- Bridges the plastic end plate of a fuel cell stack and passes the pull of two tie rods onto it. It also holds the customer's mounting screws. 6,000 a year.
- Datum: middle of the strap, at the level of the end plate's flanges; y along the strap, z outward.
- The end plate has a crown 61 wide at its root. Its flat top, at z = 11, ends at y = ±27.7.
- M5 rods at y = ±43 pull toward the plate with 1 kN each, through washers of 10 mm.
- The flanges must carry none of this. Below z = 0 there is 0.9 of free space.
- Mounting: four M5 screws, 39 apart across the strap and 86 along it, entering from outside. Behind each hole the end plate has a guard, a pocket that reaches 6.5 below z = 0. The screws also earth the strap, so their threads must be bare.
- The next straps are 104 away; the stack may be 104 high.
- Indoor cabinet air, some damp.

The load has to go from rods beside the crown to the top of the crown, so the strap is a hat section: a top 11 mm up, two legs 62 mm apart inside, and two feet for the rods.

Bending decides the thickness. From the rod to the crown's edge is 43 − 27.7 = 15.3 mm, so 1 kN makes 15,300 N·mm. A section of 52 x 3 mm has a modulus of 78 mm³, which gives 196 MPa, or 0.55 of S355's yield. At 2 mm it would be 441 MPa and would yield.

I stamp it in a progressive die from a cold-forming grade, with inside bends of 2.5 mm. The holes lie close to the bends, so they are drilled afterwards: 5.5 mm for the rods, and four tapped M5 beside them. Black paint protects it from damp; the tapped holes are masked, because the strap is earthed through their threads.

At 103 mm long and 52 mm wide it stays inside the stack's height and well clear of the next strap.

CAD program (OpenSCAD, mm):

```openscad
// Strap. A hat section whose feet stand on z = 0.

$fn = 96;
eps = 0.01;

ROD_SPAN = 86;
ROD_HOLE = 5.5;  // in the straps
CROWN_T = 11;
STRAP_W = 52;
STRAP_H = 103;
STRAP_T = 3;
STRAP_BEND_R = 2.5;
STRAP_CORNER_R = 4;
STRAP_INSIDE = 62;
MOUNT_D = 5;  // ISO metric M5; the host's screws may reach 9 into strap and guard
MOUNT_PITCH = 39;

inside = STRAP_INSIDE / 2;
end = STRAP_H / 2;
tight = STRAP_BEND_R;
wide = STRAP_BEND_R + STRAP_T;

// Each bend's inner and outer arcs share a centre.
crown_bend = [inside - tight, CROWN_T - tight];
foot_bend = [inside + wide, wide];

function arc(centre, r, from, to, steps = $fn / 4) =
    [for (i = [0:steps])
        let (a = from + (to - from) * i / steps)
        centre + r * [cos(a), sin(a)]];

half = concat(
    arc(crown_bend, tight, 90, 0),
    arc(foot_bend, wide, 180, 270),
    [[end + eps, 0], [end + eps, STRAP_T]],
    arc(foot_bend, tight, 270, 180),
    arc(crown_bend, wide, 0, 90)
);
corners = concat(half, [for (i = [len(half) - 1:-1:0]) [-half[i].x, half[i].y]]);

module hat() {
    rotate([90, 0, 90])
        linear_extrude(STRAP_W + 2 * eps, center = true)
            polygon(corners);
}

module outline() {
    offset(r = STRAP_CORNER_R)
        square([STRAP_W - 2 * STRAP_CORNER_R, STRAP_H - 2 * STRAP_CORNER_R], center = true);
}

module hole(d) {
    translate([0, 0, -eps])
        cylinder(d = d, h = STRAP_T + 2 * eps);
}

module strap() {
    difference() {
        intersection() {
            hat();
            translate([0, 0, -eps])
                linear_extrude(CROWN_T + STRAP_T + 2 * eps)
                    outline();
        }
        for (y = [-ROD_SPAN / 2, ROD_SPAN / 2]) {
            translate([0, y, 0])
                hole(ROD_HOLE);
            for (x = [-MOUNT_PITCH / 2, MOUNT_PITCH / 2])
                translate([x, y, 0])
                    hole(MOUNT_D);
        }
    }
}

strap();
```
